- Connects a dial pressure gauge to the inside of a vacuum chamber, through its water-cooled roof.
- Datum: outer face of the roof, z = 0.
- The roof has three layers: a 5 mm jacket, 10 of water and an 8 mm inner wall, whose inner face lies at z = −23. Water at up to 2.5 bar must reach neither the chamber nor the room.
- Jacket and wall are bored together after welding, to suit this part.
- Ribs 40 high stand round the place. A spanner must reach the gauge above them.
- Gauge: 260 g, G1/4 thread 12 long, sealed by a flat bonded washer of 20.6 outside, 13.7 bore and 2 thickness. The washer's seat is at z = 130.
- Inside: from vacuum below 5 × 10⁻⁵ mbar to 10 kPa above the air outside.
- 25 a year.

The stem has to cross a water space, stay vacuum-tight and offer a flat seat at the right height. One thick-walled tube does all three, with no joint inside the water. I turn it from 304L, which welds to a stainless roof and needs no coating.

It is 153 long, from the wall's inner face to the seat at z = 130. It is welded to the inner wall and to the jacket, so each seam keeps the water from one side. The seat stands 90 above the ribs, clear for a spanner.

The outside diameter of 24 comes from the washer. After a 0.5 chamfer the end face is 23 across, and the 20.6 washer lies fully on it. The face is turned square to the thread, since a tilted one would squeeze the washer on one side only.

The G1/4 thread is 16 deep. The gauge enters by 10 with its washer in place, so it can't bottom out before the washer seals. A 10 mm bore runs right through, so no air is trapped under the thread.

CAD program (CadQuery, mm):

```python
"""Dial stem."""

import math
import cadquery as cq

EDGE, DRILL_POINT = 0.5, math.tan(math.radians(20)) / 2  # a broken edge; the height of a 140 degree point, in diameters
G14 = (13.16, 1.337)
JACKET_T = 5
WATER_GAP = 10
WALL_T = 8
DOUBLE_T = JACKET_T + WATER_GAP + WALL_T
DIAL_STEM = (1450, -300, 24, 130)
DIAL_BORE = 10
STEM_THREAD = 16


def core_size(size):
    d, pitch = size
    return round(d - pitch, 1)


def socket(size, mouth, floor, bore=0, beyond=3, point=DRILL_POINT):
    """The profile of a tapped hole from its mouth inward: the thread, and the core hole that runs on for some pitches."""
    (d, pitch), core, way = size, core_size(size), math.copysign(1, floor - mouth)
    bottom = floor + way * beyond * pitch
    return [(d, mouth), (d, floor), (core, floor), (core, bottom), (bore, bottom + way * (core - bore) * point)]


def turned(profile):
    """Revolves a closed profile of (diameter, height) pairs."""
    return (
        cq.Workplane("XZ")
        .polyline([(d / 2, z) for d, z in profile])
        .close()
        .revolve(360, (0, 0, 0), (0, 1, 0))
    )


def socket_stem(d, height, size, bore):
    return turned([
        (bore, -DOUBLE_T),
        (d, -DOUBLE_T),
        (d, height - EDGE),
        (d - 2 * EDGE, height),
        *socket(size, height, height - STEM_THREAD, bore),
    ])


result = socket_stem(*DIAL_STEM[2:], G14, DIAL_BORE)
```
